Please design the piece that stops round steel frames at the back of an open rack; one stands on each side.

Datum: rack centre plane, mid-length and base. The 25 frames are 228 mm in diameter and 1.2 mm thick. The lowest underside is 11 mm up and the highest top face 127.5 mm up. Pushed home, a frame's centre must lie within 1.5 mm of mid-length; it has 1 mm of side play each way.

The piece seats on the side's inner face, 99 mm from the centre plane. Two M3 screws come through that face 70 mm behind mid-length, at heights of 31.7 and 108.5 mm, and project 4.5 mm.

If the rack is held with its back down, the frames press each stop with about 35 N. It gets washed in water and wiped with isopropanol. Quantity: 4,000 a year.

A plain bar is enough, because a round frame touches only one edge of it. I saw flat 6063-T6 bar, 5 × 10 mm, to 122 mm, then drill, tap and anodise it.

The section sets the frame's depth. With the bar centred on its screws, the working edge stands 94 mm from the centre plane and 65 mm behind mid-length. A 228 mm frame then stops with its centre 0.8 mm behind mid-length, or about 0.7 mm ahead when pushed fully sideways.

The length covers heights from 9.1 to 131.1 mm, past the first and last frames. Frames press the bar mostly outward, onto its seat, so two M3 screws suffice. Their threads run right through the 5 mm, which uses the full 4.5 mm of screw and lets water out. The long edges are rounded to 0.4 mm.

CAD program (FreeCAD, mm):

```python
"""Rear stop.

The origin is the bar's centre: 96.5 mm from the rack's centre plane, 70 mm behind mid-length and 70.1 mm above the base.
x runs across the rack, y to the back and z up.
"""

import FreeCAD as App
import Part
from FreeCAD import Vector

EDGE_R = 0.4  # the bar's long edges
PITCH = 4.8
STOP_SCREW = 3
STOP_T = 5
STOP_W = 10
STOP_LENGTH = 122
STOP_HOLE_Z = [-8 * PITCH, 8 * PITCH]

stop = Part.makeBox(STOP_T, STOP_W, STOP_LENGTH,
                    Vector(-STOP_T / 2, -STOP_W / 2, -STOP_LENGTH / 2))
long_edges = [e for e in stop.Edges if abs(e.Length - STOP_LENGTH) < 1e-6]
stop = stop.makeFillet(EDGE_R, long_edges)

holes = [Part.makeCylinder(STOP_SCREW / 2, 2 * STOP_T, Vector(-STOP_T, 0, z), Vector(1, 0, 0))
         for z in STOP_HOLE_Z]
stop = stop.cut(holes)

result = stop
Part.show(result)
```
